- One pinion for three drives of a medical X-ray stand, so that one spare fits all.
- It meshes with three partners, all module 3 and 20°: a rack whose pitch line is 27 mm from the shaft axis; an internal ring of 108 teeth, axes 135 mm apart; and an external rim of 798 teeth, axes 1,224 mm apart.
- Partner faces are 25, 27 and 20 mm wide.
- The gearbox shaft is 25 mm in diameter and 24.7 mm long past a 30 mm shoulder, with an 8 mm parallel key whose top is 15.5 mm from the axis. A 34 mm cap closes the end.
- Peak load is 6,000 N at the teeth, 162 N·m, in both directions.
- Slow, frequent reversals; smooth starts matter.
- 600 a year.

A 27 mm pitch radius at module 3 means 18 teeth, just above the 17 below which a 20° tooth is undercut. The face is 25 mm wide, 0.3 mm longer than the shaft, so the end cap clamps the pinion and not the shaft.

At 6,000 N the tooth root sees 6,000 / (25 × 3 × 0.308) = 260 MPa, reversing. That calls for a hard skin on a tough core: 16MnCr5, hobbed and case-hardened. The bore is ground afterwards, since hardening distorts it.

The keyway reaches 15.8 mm from the axis and lies under a tooth, where the rim is thickest. At peak the key presses with about 210 MPa. Teeth are 0.2 mm thin at the pitch line for backlash, and 0.5 mm lead-ins at both ends of the bore help it onto the shaft.

CAD program (FreeCAD, mm):

```python
"""Drive pinion."""

import math
import FreeCAD as App
import Part
from FreeCAD import Vector

MODULE, PINION_TEETH, FACE_WIDTH, BACKLASH = 3, 18, 25, 0.2
KEY = 8
SMALL = dict(shaft=25, keyway=15.8, teeth=PINION_TEETH, face=FACE_WIDTH)


def teeth(module, count, lash, tip=1.0, root=1.25):
    """An involute wheel of 20 degrees, with a tooth on +x."""
    r, angle = module * count / 2, math.radians(20)
    base, low, high = r * math.cos(angle), r - root * module, r + tip * module

    def involute(a):
        return math.tan(a) - a

    def half(at):
        return (math.pi * module / 2 - lash) / (2 * r) + involute(angle) - involute(math.acos(min(base / at, 1)))

    def point(k, way, at):
        a = k * math.tau / count + way * half(at)
        return Vector(at * math.cos(a), at * math.sin(a), 0)

    start, edges = max(base, low), []
    middle = (start + high) / 2
    for k in range(count):
        if low < start:
            edges.append(Part.LineSegment(point(k, -1, low), point(k, -1, start)).toShape())
        edges.append(Part.Arc(point(k, -1, start), point(k, -1, middle), point(k, -1, high)).toShape())
        edges.append(Part.LineSegment(point(k, -1, high), point(k, 1, high)).toShape())
        edges.append(Part.Arc(point(k, 1, high), point(k, 1, middle), point(k, 1, start)).toShape())
        if low < start:
            edges.append(Part.LineSegment(point(k, 1, start), point(k, 1, low)).toShape())
        edges.append(Part.LineSegment(point(k, 1, low), point((k + 1) % count, -1, low)).toShape())
    return Part.Face(Part.Wire(edges))


def wheel_bore(bore, high, mouth):
    """The bore of a gear, with a lead-in at both ends."""
    edge = (mouth - bore) / 2
    return [
        Part.makeCylinder(bore / 2, high),
        Part.makeCone(mouth / 2, bore / 2, edge),
        Part.makeCone(bore / 2, mouth / 2, edge, Vector(0, 0, high - edge)),
    ]


gear = SMALL

part = teeth(MODULE, gear["teeth"], BACKLASH).extrude(Vector(0, 0, gear["face"]))
for tool in wheel_bore(gear["shaft"], gear["face"], gear["shaft"] + 1):
    part = part.cut(tool)
part = part.cut(Part.makeBox(gear["keyway"], KEY, gear["face"], Vector(0, -KEY / 2, 0)))

result = part
Part.show(result)
```
